We need the part that closes a micro servo from below, 1,000,000 a year. It meets the middle housing (22.8 × 12.2 mm, 0.8 mm corners, 1.1 mm walls) at z = 0; x = 0 is mid-length, and the motor is at +x.

What hangs into it: the motor's body, centred on x = 6.1, a 10 mm round with two flats 8 mm apart along x, down to z = -3.2, which ribs in the housing grip; its 3.6 mm tail, ending at z = -3.8, which the cover must push upward so that the motor can't rattle; its solder tags at y = ±3.3, down to z = -4.4; and the sensor's legs to z = -0.7. A board lies just above, underside at z = 0.1, from x = -10.2 to 1.3, 9.8 mm wide with its two corners at -x cut off by 2 mm, and must not drop. A housing wall ends at x = 1.95.

A flat lead of three 1.2 mm cores leaves at -x, centred on z = -4.3. A tongue from above, 4.2 mm wide at z = 0 and 3.8 mm at its end, presses on it down to z = -3.8.

Two screws of 1.2 mm with heads 2.2 × 0.9 mm come from below, on either diagonal of (±9.8, ±4.5); the heads mustn't stand proud. Room ends at z = -9.

A tray 6.5 mm deep clears the tags and leaves room for wires under the board. I mould it in polycarbonate with 1.0 mm walls and floor.

Each corner is recessed 2.8 mm square and 1.5 mm deep. A 0.9 mm screw head then stays 0.6 mm inside the underside.

The motor's length varies, so a rigid pad would either miss the tail or hold the cover open. I put a small rounded bead on a narrow pad and let it overlap the tail by 0.05 mm. It crushes as the screws close. A motor more than 0.05 mm short escapes it, and is then held only by the housing's ribs, which grip its body. The cover doesn't push that motor upward, so the part as drawn misses this need. Pad and bead, which the model still has, must give way to a 3 mm square of soft silicone foam, 2.5 mm thick, stuck to the floor. The tail stands 1.7 mm above the floor and squeezes the foam by 0.8 mm; a motor 0.2 mm short still squeezes it by 0.6 mm.

Ribs rise from the floor to the rim and stop 0.1 mm under the board, so it is trapped without being bent. Two pegs, 0.6 mm high, stand just behind the housing wall and locate the cover.

The lead lies in a notch whose floor is 0.96 mm below the tongue, a fifth less than a core. The notch widens by 3° a side toward the rim to catch the lead during assembly.

The model, in CadQuery:

```python
"""Bottom cover. Here z = 0 is its underside; the brief's z = 0 is the rim, at SEAM_Z."""

from math import radians, tan
import cadquery as cq

LENGTH, WIDTH = 22.8, 12.2
WALL, THICK_WALL = 1.0, 1.1  # this cover takes the thinner, the middle case the thicker
DRAFT = 0.5
CORNER_R = 0.8
SEAM_Z = 6.5  # bottom cover to middle case
DECK_Z = 17.4  # middle case to top case
FOOT_R = 0.6
BLEND_R = 0.8
INSIDE_R = 0.3
SLIP = 0.05
CLEAR = 0.15  # between a moulded face and what must not bear on it
BEAD_R, CRUSH = 0.25, 0.05  # crush beads, which grip over the mould's tolerance, and their bite
RECESS, RECESS_Z, RECESS_SLOPE, RECESS_R = 2.8, 1.5, 10, 0.4  # corner recesses for the screw heads
END_X, SIDE_Y = LENGTH / 2, WIDTH / 2
ROOM_X, ROOM_Y = END_X - WALL, SIDE_Y - WALL
UNDER_DECK_Z = DECK_Z - THICK_WALL
SCREW_X, SCREW_Y = 9.8, 4.5
SCREW_HOLE = 1.4
LIP_H, LIP_LEAD, PEG_OUT = 0.6, 8, 0.85  # lips and pegs of the seams, with their lead-in angle
SCREW_HOLES = [(sx * SCREW_X, sy * SCREW_Y) for sx in (-1, 1) for sy in (-1, 1)]
MODULE = 0.3
MESH_1 = (MODULE, 7, 30, 0.6)  # gears that set the motor's place: module, pinion teeth, wheel teeth, shift
MESH_4 = (MODULE, 8, 31, 0.5)
OUTPUT_X = -END_X + SIDE_Y
PIN_X = OUTPUT_X + MESH_4[0] * (MESH_4[1] + MESH_4[2]) / 2
MOTOR_X = PIN_X + MESH_1[0] * (MESH_1[1] + MESH_1[2]) / 2
END_PLAY = 0.1
MOTOR_FLATS = 8.0
CAN_L = 11.8
CAP_L = 1.2
TAIL_D = 3.6
TAIL_L = 0.6
MOTOR_Z0 = UNDER_DECK_Z - CAN_L - CAP_L
PARTITION_X = MOTOR_X - MOTOR_FLATS / 2 - CLEAR - THICK_WALL / 2
RIB_T, RIB_Y, RIB_OUT, SIDE_RIB_X = 1.1, 2.8, 0.65, -0.5  # ribs between which the board is trapped
CORE_D = 1.2
LEAD_Z = 2.2
NOTCH_W, NOTCH_H = 3 * CORE_D + 0.2, 0.8 * CORE_D  # notch and tongue squeeze the lead by a fifth, as its strain relief
NOTCH_SLOPE = 3  # the notch widens toward the rim, to catch the lead


def level(z):
    return cq.Workplane("XY", origin=(0, 0, z))


def case_room(mouth_z, floor_z, wall):
    """The drafted inside of a case part, rounded at its floor."""
    return (
        level(mouth_z)
        .rect(LENGTH - 2 * wall, WIDTH - 2 * wall)
        .extrude(floor_z - mouth_z, taper=DRAFT)
        .edges(">Z" if floor_z > mouth_z else "<Z")
        .fillet(INSIDE_R)
    )


def screw_ways(narrow_z, wide_z):
    """The drafted holes that the screws pass; they run on as grooves in the room's corners."""
    return (
        level(narrow_z)
        .pushPoints(SCREW_HOLES)
        .circle(SCREW_HOLE / 2)
        .extrude(wide_z - narrow_z, taper=-DRAFT)
    )


def corner_sketch(z, size, radius):
    """A square of that size in each corner of the case, rounded toward the middle."""
    square = cq.Sketch().rect(2 * size, 2 * size).vertices().fillet(radius)
    return level(z).rarray(LENGTH, WIDTH, 2, 2).placeSketch(square)


def notch_width(z):
    return NOTCH_W + 2 * (z - LEAD_Z + NOTCH_H / 2) * tan(radians(NOTCH_SLOPE))


def notch_sketch():
    """The notch that the lead lies in, seen along x."""
    floor = LEAD_Z - NOTCH_H / 2
    low, high = notch_width(floor) / 2, notch_width(SEAM_Z) / 2
    notch = (
        cq.Sketch()
        .polygon([(-low, floor), (low, floor), (high, SEAM_Z), (-high, SEAM_Z), (-low, floor)])
        .vertices("<Y")
        .fillet(NOTCH_H / 2 - END_PLAY)
    )
    return cq.Workplane("YZ", origin=(-END_X - WALL, 0, 0)).placeSketch(notch)


peg_x = PARTITION_X + THICK_WALL / 2 + SLIP + RIB_T / 2
pad_z = MOTOR_Z0 - TAIL_L + CRUSH - BEAD_R

room = case_room(SEAM_Z, WALL, WALL).cut(
    corner_sketch(RECESS_Z + WALL, RECESS + WALL, RECESS / 2 + WALL).extrude(-RECESS_Z)
)
rim = cq.Sketch().rect(LENGTH, WIDTH).vertices().fillet(CORNER_R)

# the tray without its corners, blended all round
recesses = corner_sketch(
    0, RECESS + RECESS_Z * tan(radians(RECESS_SLOPE)), RECESS / 2
).extrude(SEAM_Z, taper=RECESS_SLOPE)
foot = (
    level(SEAM_Z)
    .placeSketch(rim)
    .extrude(-SEAM_Z, taper=DRAFT)
    .cut(recesses)
    .faces("<X or >X or <Y or >Y")
    .edges("not(<Z or >Z)")
    .fillet(BLEND_R)
    .edges("<Z")
    .fillet(FOOT_R)
)

cover = (
    level(SEAM_Z)
    .placeSketch(rim)
    .extrude(RECESS_Z - SEAM_Z, taper=DRAFT)
    .edges("<Z")
    .fillet(RECESS_R)
    .union(foot)
    .cut(room)
)

# ribs that back the board, and two that carry the pegs
end_ribs = (
    level(WALL)
    .pushPoints([(-ROOM_X, -RIB_Y), (-ROOM_X, RIB_Y)])
    .rect(2 * RIB_OUT + 0.2, RIB_T + 0.1)
    .extrude(SEAM_Z - WALL, taper=DRAFT)
)
side_ribs = (
    level(WALL)
    .pushPoints([(x, y) for x in (SIDE_RIB_X, peg_x) for y in (-ROOM_Y, ROOM_Y)])
    .rect(RIB_T + 0.1, 2 * PEG_OUT + 0.1)
    .extrude(SEAM_Z - WALL, taper=DRAFT)
)
cover = cover.union(end_ribs).union(side_ribs)

# pegs that locate the cover behind the partition
peg_y = ROOM_Y - (PEG_OUT + 0.15) / 2
pegs = (
    level(SEAM_Z)
    .pushPoints([(peg_x, -peg_y), (peg_x, peg_y)])
    .rect(RIB_T, PEG_OUT - 0.15)
    .extrude(LIP_H, taper=LIP_LEAD)
)
cover = cover.union(pegs)

# pad under the motor's tail, whose crush bead presses the motor against the deck
pad = level(WALL).center(MOTOR_X, 0).rect(RIB_T, TAIL_D).extrude(pad_z - WALL)
bead = (
    cq.Workplane("XZ", origin=(MOTOR_X, 0, pad_z))
    .circle(BEAD_R)
    .extrude(TAIL_D / 4, both=True)
)
cover = cover.union(pad).union(bead)

cover = cover.cut(notch_sketch().extrude(2 * WALL + 0.1))
cover = cover.cut(screw_ways(RECESS_Z, SEAM_Z))

result = cover
```
